Customers bolt their fixtures to this part, the turning top of a small air-driven unit. Zero is the steel shaft's end face, which drives it: six M4 threads on an 18 mm circle from 45 degrees, and a 3 mm pin 2 mm tall on that circle at 255. Round the shaft, a bearing's inner ring, 25 mm bore and 28.8 outside, rises to +2. A fixed ring with a 34 mm opening rises to +5. The tooling face is at +15.5. Tooling needs a 60 h9 rim, a 28 H9 recess, eight M6 on a 43 mm circle from 0 degrees, and a 4 mm pin at radius 21.5, -22.5 degrees. Loads are 2.2 N m of torque, 137 N up or down even at the rim, and 147 N sideways. Keep 8 mm open for tubes. Setters want a scale, fine near each 45 degrees. 20,000 yearly.

Everything that must run true is round and on one axis, so I turn the table from 6061 bar and anodise it.

Underneath, a 24.97 mm pilot enters the bearing's ring and lands on the shaft. It is 2.1 mm long, so the hub stops 0.1 mm above the ring and the screws clamp table to shaft. The 30 mm hub passes through the fixed ring, and the 10 mm thick disc runs 0.5 mm above it.

The M4 heads sit in a 26 mm well below the 28 mm recess, clear of a customer's spigot. The web under them is 3.5 mm. Tightened to 2 N m, the six screws hold about 13.5 N m by friction, so the pin only sets the angle. Its socket is blind, which traps it.

The fixture's pin goes in a slot 6 x 4 mm, so it sets the angle without fighting the recess. The scale is engraved 0.2 mm deep in the rim, with 2 degree steps beside each 45 degree mark. The centre hole is 9 mm.

CAD program (FreeCAD, mm):

```python
"""Table."""

from math import cos, radians, sin

import FreeCAD as App
import Part
from FreeCAD import Vector

TABLE_TOP = 54
EDGE = 0.3  # lead-in of seats and mouth of tapped holes
CLEARANCE_D = {2: 2.2, 4: 4.5, 5: 5.5}  # ISO 273
REAM_SHORT = 0.5  # drilled hole under a blind reamed one
SLOT_W, SLOT_L, SLOT_DEPTH = 4, 6, 4.5  # H9 locating slots for ISO 2338 pins
BIG_BORE = 25
BIG_W = 7
BIG_Z = 33.5
BIG_TOP = BIG_Z + BIG_W
HOLLOW_D = 9  # way for the user's tubes and wires
RIM_CHAMFER = 0.5
TABLE_D, TABLE_T, TABLE_CHAMFER = 60, 10, 1
RECESS_D, RECESS_DEPTH, WELL_D, WELL_DEPTH = 28, 6, 26, 12
HUB_D, PILOT_D, PILOT_L = 30, BIG_BORE - 0.03, 2.1
TABLE_Z = BIG_TOP - 2  # the pilot lands on the shaft before the hub meets the inner ring
TABLE_H = TABLE_TOP - TABLE_Z
TOOL_HOLES, TOOL_THREAD, TOOL_PCD = 8, 6, 43
TABLE_SLOT_R, TABLE_SLOT_ANGLE = 21.5, -22.5
HUB_SCREWS, HUB_THREAD, HUB_PCD, HUB_ANGLE = 6, 4, 18, 45
PIN_D = 3
PIN_SOCKET = 2.2
PIN_ANGLE = HUB_ANGLE + 210
TICK_D, TICK_DEPTH, TICK_SECTORS = 1, 0.2, 8
TICK_LENGTHS = {0: 4.5, 2: 3, 4: 3, 6: 3, 8: 3, 10: 3.8, 15: 3.8, 20: 3.8}  # by degrees from a tool hole
TICKS = sorted({(side * angle, length) for angle, length in TICK_LENGTHS.items() for side in (1, -1)})
TICK_R = (TABLE_D + TICK_D) / 2 - TICK_DEPTH
UP = Vector(0, 0, 1)
DOWN = Vector(0, 0, -1)


def polar(radius, angle, z=0):
    return Vector(radius * cos(radians(angle)), radius * sin(radians(angle)), z)


HUB_HOLES = [polar(HUB_PCD / 2, HUB_ANGLE + 360 / HUB_SCREWS * k) for k in range(HUB_SCREWS)]
TABLE_HOLES = [polar(TOOL_PCD / 2, 360 / TOOL_HOLES * k, TABLE_H) for k in range(TOOL_HOLES)]
PIN_AT = polar(HUB_PCD / 2, PIN_ANGLE)


def turned(profile):
    """A solid about Z from (radius, z) corners."""
    points = [Vector(r, 0, z) for r, z in profile]
    face = Part.Face(Part.makePolygon(points + points[:1]))
    return face.revolve(Vector(0, 0, 0), UP, 360)


def mouth(d, at, direction, size=EDGE):
    """The lead-in of a hole, from its rim inwards."""
    return Part.makeCone(d / 2 + size, d / 2, size, at, direction)


def slot_outline(length, width, z):
    c, r = (length - width) / 2, width / 2
    return Part.Wire([
        Part.LineSegment(Vector(-c, -r, z), Vector(c, -r, z)).toShape(),
        Part.Arc(Vector(c, -r, z), Vector(c + r, 0, z), Vector(c, r, z)).toShape(),
        Part.LineSegment(Vector(c, r, z), Vector(-c, r, z)).toShape(),
        Part.Arc(Vector(-c, r, z), Vector(-c - r, 0, z), Vector(-c, -r, z)).toShape(),
    ])


def locating_slot():
    wall = Part.Face(slot_outline(SLOT_L, SLOT_W, 0)).extrude(Vector(0, 0, -SLOT_DEPTH))
    rim = Part.makeLoft([
        slot_outline(SLOT_L + 2 * EDGE, SLOT_W + 2 * EDGE, 0),
        slot_outline(SLOT_L, SLOT_W, -EDGE),
    ], True, True)
    return wall.fuse(rim)


def scale_sector(z):
    """The cutter's strokes in the sector about +X, from z up."""
    return [Part.makeCylinder(TICK_D / 2, length, polar(TICK_R, angle, z)) for angle, length in TICKS]


underside = TABLE_H - TABLE_T
recess_z = TABLE_H - RECESS_DEPTH
well_z = TABLE_H - WELL_DEPTH
table = turned([
    (HOLLOW_D / 2, 0),
    (PILOT_D / 2 - EDGE, 0),
    (PILOT_D / 2, EDGE),
    (PILOT_D / 2, PILOT_L),
    (HUB_D / 2, PILOT_L),
    (HUB_D / 2, underside),
    (TABLE_D / 2 - RIM_CHAMFER, underside),
    (TABLE_D / 2, underside + RIM_CHAMFER),
    (TABLE_D / 2, TABLE_H - TABLE_CHAMFER),
    (TABLE_D / 2 - TABLE_CHAMFER, TABLE_H),
    (RECESS_D / 2 + TABLE_CHAMFER, TABLE_H),
    (RECESS_D / 2, TABLE_H - TABLE_CHAMFER),
    (RECESS_D / 2, recess_z),
    (WELL_D / 2 + EDGE, recess_z),
    (WELL_D / 2, recess_z - EDGE),
    (WELL_D / 2, well_z),
    (HOLLOW_D / 2 + EDGE, well_z),
    (HOLLOW_D / 2, well_z - EDGE),
])

holes = [Part.makeCylinder(TOOL_THREAD / 2, TABLE_H + 1, at + UP, DOWN) for at in TABLE_HOLES]
holes += [Part.makeCylinder(CLEARANCE_D[HUB_THREAD] / 2, TABLE_H, at + DOWN) for at in HUB_HOLES]
holes.append(Part.makeCylinder(PIN_D / 2, PIN_SOCKET + REAM_SHORT, PIN_AT))
table = table.cut(holes)

mouths = [mouth(TOOL_THREAD, at, DOWN) for at in TABLE_HOLES]
mouths.append(mouth(PIN_D, PIN_AT, UP))
table = table.cut(mouths)

slot = locating_slot()
slot.Placement = App.Placement(
    polar(TABLE_SLOT_R, TABLE_SLOT_ANGLE, TABLE_H), App.Rotation(UP, TABLE_SLOT_ANGLE)
)
table = table.cut(slot)

strokes = [
    stroke.rotated(Vector(0, 0, 0), UP, 360 / TICK_SECTORS * k)
    for k in range(TICK_SECTORS)
    for stroke in scale_sector(underside)
]
table = table.cut(strokes)

result = table.removeSplitter()
Part.show(result)
```
